The outer rails of a lift mast are channels, 138 mm deep with a 15 mm web. Each is cut off at a slant, from its front top corner down to 164 mm below the top at its rear edge, to make room for a guide roller. Something must carry the web on to the top and hold that roller's stud.

- Stud: a round spigot, 40 mm in diameter and 14.5 mm long, its centre 89 mm behind the rail's front edge and 55 mm below the top. Next to it a shoulder, 64 mm in diameter, seats on the web's inner face.
- A 25 mm plate lies against the web's outside. A screw through it draws the stud outward.
- The moving stages are lowered in first. Only then can the stud come in, from above, with its roller already on.
- The roller pushes up to 12 kN forward or back.
- 400 a year, for indoor use.

The order of assembly decides the shape. A round hole would need the stud to come in sideways, where the moving stage already stands. So the hole becomes a slot, open at the top, and the stud drops in with its roller.

The piece is a triangle that fills the web above the slanted cut, laser-cut from 15 mm S355 so that it lies flush with the web on both faces. It is welded along the slant and to the plate outside. Beside the slot the inner seam is ground flush, for the stud's shoulder ends less than 1 mm from the slant and must seat flat. So that grinding doesn't take the weld away, the slanted edge first gets a 5 mm bevel on its inner side, which the seam fills; it is ground on before welding and not drawn.

The slot is 40.5 mm wide, half a millimetre more than the spigot, with a round end centred 55 mm below the top. The roller's force acts across it, on the slot's straight sides: 12,000 / (40 × 14.5) = 21 MPa. Between slot and slant at least 12 mm of steel remain, and the seam there passes the force on into the rail.

The model, in build123d:

```python
"""Rail head. Carries the web on to the top, over the mitre. The head stud drops into its slot once the stages are in, and bears on the slot's sides.
x runs forward and y up, in the truck's own measures: the rail's front edge is at x = -490 and its top at y = 3300."""

import math
from build123d import *

MAST_TOP = 3300
RAIL_X = -490
RAIL_DEEP = 138
FLANGE_T = 15
STAGGER = 20
MITRE = 50
RAIL_REAR = RAIL_X - RAIL_DEEP
RAIL_MID = RAIL_X - RAIL_DEEP / 2
STUD_SPIGOT = 40
HEAD_ROLLER_Z = 3245
CUT_PLAY = 0.5
CUT = Mode.SUBTRACT


def outline(corners):
    """A face through corners (x, y) or (x, y, radius)."""
    face = Face(Wire.make_polygon([c[:2] for c in corners]))
    for x, y, radius in (c for c in corners if len(c) > 2):
        face = face.fillet_2d(radius, [face.vertices().sort_by_distance((x, y, 0))[0]])
    return face if face.normal_at().Z > 0 else -face


with BuildPart() as head:
    with BuildSketch():
        add(outline([(RAIL_REAR, MAST_TOP - RAIL_DEEP * math.tan(math.radians(MITRE))), (RAIL_X, MAST_TOP), (RAIL_REAR, MAST_TOP)]))
        with Locations((RAIL_MID - STAGGER, MAST_TOP)):
            SlotCenterToCenter(2 * (MAST_TOP - HEAD_ROLLER_Z), STUD_SPIGOT + CUT_PLAY, 90, mode=CUT)
    extrude(amount=FLANGE_T)

result = head.part
```
